The swing arm of a robot vacuum's right wheel is a gearbox, and this piece closes its outer side; 500,000 a year. Positions are ahead of and above the wheel axle, depths outboard from the motor's face: the case's rim is at depth 14.2 mm, with screw holes at (32, -8.3), (57, 3) and (16.2, 22.4); 2 mm gear pins at (36.2, 11.1) and (19.4, 5.9) end at depth 15, and their gears at 8.3 and 13.7. It holds the axle's outer bush, 8 mm across and 3 mm long from depth 12, which takes 55 N at worst from wheel and output gear, runs on a 4 mm pivot pin at (49, -3), supports the end of a 4.3 mm peg at (60, 32) that a spring loads with 15 N, meets a stop of the wheel housing beside that peg when the arm has dropped 32°, and must clear the housing's outer wall, which is at depth 17.2 at its foot, 8 mm below the axle, and leans in by 0.6° from there up.

The cover keeps three shafts parallel to the case, so it needs stiffness and little creep: glass-filled PA6, injection moulded, parted at its inner face.

It is a 1.8 mm plate that follows the gears' outline. Bosses reach in to the two gears and stop 0.25 mm short of them, which sets their end play. The holes for the pins are blind, so the pins cannot walk out.

The bush has a blind seat 0.08 mm under its size, for a press fit, with 1 mm of plate behind it. The bush's 55 N is 55/(8 × 3) = 2.3 MPa on the seat.

An ear reaches up to the spring's peg with a 4.45 mm hole. The peg is then held at both ends, and the hook cannot slip off. At the pivot a small boss rises to depth 16.85: it lengthens the bearing on the pin and leaves 0.26 mm to the leaning wall at its upper edge. Three countersunk holes keep the screw heads flush.

The model, in CadQuery:

```python
"""Right arm cover."""

from math import acos, atan2, cos, degrees, dist, radians, sin
import cadquery as cq

DRAFT = 0.6
LAND = 3                                    # tallest wall that goes without draft
GRIP = 0.08                                 # most interference of a press seat
SMALL_CLEAR = 2.5
SMALL_BOSS = 5
CASE_RIM = 14.2
CASE_DEPTH = 16
CASE_WALL = 1.65
WHEEL_LAYERS = [(2.7, 5), (5.4, 8.3), (8.7, 13.7)]
SHIFT = 0.3
GEAR_PIN = 2
END_PLAY = 0.25
PIN_FLOOR = 1
MOTOR_ROOM = 10.75
TYRE_D = 70
AXLE_Z, ARM_X = TYRE_D / 2, 130.3
PIVOT = (-49, 32)
PIVOT_D = 4
SPRING_PEG = (-60, 67)
SPRING_PEG_D = 4.4
BUSH = (5, 8, 3)                                                # bore, outside, length
BUSH_AT = (-4, 12)
FENDER_OUTBOARD = 147.5

STAGES = [(0.5, 12, 50), (0.7, 12, 38), (0.7, 12, 46)]          # module, pinion, wheel; 50.6 : 1
HEADING = 163
SCREWS = [(-32, -8.3), (-57, 3), (-16.2, 22.4)]
ARM_PIVOT = (PIVOT[0], PIVOT[1] - AXLE_Z)
ARM_PEG = (SPRING_PEG[0], SPRING_PEG[1] - AXLE_Z)


def polar(r, angle, at=(0, 0)):
    return at[0] + r * cos(radians(angle)), at[1] + r * sin(radians(angle))


def hull(z, *circles):
    """The outline of a belt round circles (x, y, r), lying at z."""
    outermost = [max(circles, key=lambda c: c[0] * cos(radians(a)) + c[1] * sin(radians(a)) + c[2]) for a in range(360)]
    order = [c for c, before in zip(outermost, outermost[-1:] + outermost) if c != before]
    leave = [
        degrees(atan2(b[1] - a[1], b[0] - a[0]) - acos((a[2] - b[2]) / dist(a[:2], b[:2])))
        for a, b in zip(order, order[1:] + order[:1])
    ]
    belt = cq.Workplane("XY", origin=(0, 0, z))
    for k, a in enumerate(order):
        sweep = (leave[k] - leave[k - 1]) % 360
        start, middle, end = (polar(a[2], leave[k - 1] + sweep * f, a) for f in (0, 0.5, 1))
        belt = belt.lineTo(*start) if k else belt.moveTo(*start)
        belt = belt.threePointArc(middle, end)
    return belt.close()


def disc(d, z, at=(0, 0)):
    return cq.Workplane("XY", origin=(*at, z)).circle(d / 2)


shafts = [(0, 0)]
for module, pinion, wheel in STAGES[::-1]:
    shafts = [polar(module * (pinion + wheel) / 2, HEADING, shafts[0])] + shafts

radii = [MOTOR_ROOM] + [module * (wheel / 2 + 1 - SHIFT) + 0.55 for module, _, wheel in STAGES]
gear_room = [(*p, r + CASE_WALL - 0.15) for p, r in zip(shafts, radii)]

plate = CASE_DEPTH - CASE_RIM
boss_top = FENDER_OUTBOARD - 0.35 - ARM_X

cover = hull(CASE_RIM, *gear_room, (*ARM_PIVOT, 5.2 - 0.15)).extrude(plate)
cover = cover.union(
    cq.Workplane("XY", origin=(0, 0, CASE_RIM)).pushPoints(SCREWS).circle((SMALL_BOSS + 1) / 2).extrude(plate)
)

# bosses for the gear pins, cored from their ends
for at, (_, high) in zip(shafts[1:3], WHEEL_LAYERS[1:]):
    end = high + END_PLAY
    height = CASE_RIM - end
    boss = cq.Workplane("YX", origin=(*at, CASE_RIM)).circle(2.5).extrude(height, taper=DRAFT if height > LAND else 0)
    pin_floor = CASE_DEPTH - PIN_FLOOR + 0.1
    bore = cq.Workplane("YX", origin=(*at, pin_floor)).circle((GEAR_PIN + 0.04) / 2).extrude(pin_floor - end, taper=-DRAFT)
    cover = cover.union(boss).cut(bore)

# countersunk screws
cover = (
    cover.copyWorkplane(cq.Workplane("XY", origin=(0, 0, CASE_DEPTH)))
    .pushPoints(SCREWS)
    .cskHole(SMALL_CLEAR, 4.5, 2 * degrees(atan2(2.25 - SMALL_CLEAR / 2, 0.98)))
)

# an ear bears the end of the spring's peg and keeps the hook on it;
# its rear edge meets the housing's stop at the end of the arm's drop
ear = hull(CASE_RIM, (*ARM_PEG, 3.6), (*polar(10, 120, shafts[0]), 7)).extrude(plate)
cover = cover.union(ear.cut(disc(SPRING_PEG_D + 0.05, CASE_RIM, ARM_PEG).extrude(plate)))

cover = cover.union(disc(8, CASE_DEPTH, ARM_PIVOT).extrude(boss_top - CASE_DEPTH))
cover = cover.cut(disc(PIVOT_D + 0.15, CASE_RIM, ARM_PIVOT).extrude(boss_top - CASE_RIM))

# press seat for the bush
cover = cover.union(disc(11.6, BUSH_AT[1]).extrude(CASE_RIM - BUSH_AT[1]))
cover = cover.cut(disc(BUSH[1] - GRIP, BUSH_AT[1]).extrude(BUSH[2]))

result = cover.mirror("YZ")
```
